Customers' cameras hang under a survey drone on a plate that slides into a slot and locks itself. This part is that plate.

- Slot: T-shaped, 50.4 mm wide and 5.2 high, over a mouth 42 wide between lips 3.8 thick. It is open at one end; a stop stands 57.2 from that end.
- Lock: a sprung pin of 4 mm with a tapered tip sticks 3.3 out of one side wall, 32 from the open end: the right wall, seen from that end with the payload below. It can retract by 4. The plate must push it back on the way in, and be held by it at the stop.
- Payload: 1.65 kg, on four M3 screws on a 30 mm square, centred 32 from the open end. Its face must clear the lips.
- Landings reach 3 g.
- It is slid in and out daily, by feel, in dust.
- 150 a year.

Strength is no issue: 1.65 kg at 3 g is 49 N on two long flanges. Wear and blind insertion decide the shape. I mill it from 6061 on both sides and leave it bare. It rubs in grit every day, so its wear has to be tested.

The flanges are 50 mm wide and 4.9 thick, so they have 0.2 mm at each side and 0.3 in height. The waist is 41.6 wide and stands 0.6 below the lips, so the payload seats on the shoe and never on the slot.

The leading end narrows by 3.8 mm a side over 9 mm. That is more than the pin's 3.3, so the pin meets the slope and is pushed back without a hand on it. It then drops into a notch 4.2 wide. Leading edges have 1.5 mm chamfers to find the slot. The M3 threads run through the full 9.4 mm, round a 28 mm hole.

CAD program (CadQuery, mm):

```python
"""Payload shoe. y runs into the slot, from 32 inside its open end; z runs up, from 3 above the slot."""

import cadquery as cq

GAP = 0.2
LOCK_D = 4
LOCK_OUT = 3.3
RECEIVER = (72, 64, 12)
ROOF = 3
T_SLOT = (50.4, 5.2)
T_MOUTH = 42
SHOE_STOP = 28
SHOE_HOLES = 30
SHOE_NOSE = (3.8, 9)
SHOE_CHAMFER = 1.5


def both_sides(*points):
    """A right half outline, completed by its mirror image."""
    return [*points, *((-x, y) for x, y in reversed(points))]


SHOE_UNDER = -ROOF - T_SLOT[1] + 0.15
SHOE_TOP, SHOE_BACK, SHOE_HALF, SHOE_WAIST = -ROOF - 0.15, SHOE_STOP - 2.8, T_SLOT[0] / 2 - GAP, T_MOUTH / 2 - GAP
SHOE_TIP = both_sides((SHOE_HALF, SHOE_BACK - SHOE_NOSE[1]), (SHOE_HALF - SHOE_NOSE[0], SHOE_BACK))


def make_payload_shoe():
    front, (taper, nose) = -RECEIVER[1] / 2, SHOE_NOSE
    shoe = (
        cq.Workplane("XY", origin=(0, 0, SHOE_TOP))
        .polyline(both_sides((SHOE_HALF, front), *SHOE_TIP[:2]))
        .close()
        .extrude(SHOE_UNDER - SHOE_TOP)
        .edges("|Z and <Y")
        .fillet(2)
    )
    waist = (
        cq.Workplane("XY", origin=(0, 0, SHOE_UNDER))
        .polyline(both_sides((SHOE_WAIST, front), (SHOE_WAIST, SHOE_BACK - nose), (SHOE_WAIST - taper, SHOE_BACK)))
        .close()
        .extrude(-RECEIVER[2] - 0.6 - SHOE_UNDER)
    )
    shoe = shoe.union(waist)

    for a, b in zip(SHOE_TIP, SHOE_TIP[1:]):  # the leading edges are chamfered above, and the flanges' below too
        along = (cq.Vector(*b) - cq.Vector(*a)).normalized()
        for z, way in ((SHOE_TOP, 1), (SHOE_UNDER, -1))[:1 + (a[1] != b[1])]:
            wedge = (
                cq.Workplane(cq.Plane((*a, z), (along.y, -along.x, 0), (-along.x, -along.y, 0)))
                .polyline([(-SHOE_CHAMFER, 0), (0, 0), (0, -way * SHOE_CHAMFER)])
                .close()
                .extrude(2 * SHOE_HALF, both=True)
            )
            shoe = shoe.cut(wedge)

    lock = (  # for the lock pin
        cq.Workplane("XY", origin=(SHOE_HALF, 0, SHOE_UNDER))
        .slot2D(2 * LOCK_OUT + 1, LOCK_D + GAP)
        .extrude(T_SLOT[1])
    )
    bore = cq.Workplane("XY").circle(28 / 2).extrude(-2 * RECEIVER[2])
    holes = cq.Workplane("XY").rarray(SHOE_HOLES, SHOE_HOLES, 2, 2).circle(3 / 2).extrude(-2 * RECEIVER[2])
    return shoe.cut(lock).cut(bore).cut(holes)


result = make_payload_shoe()
```
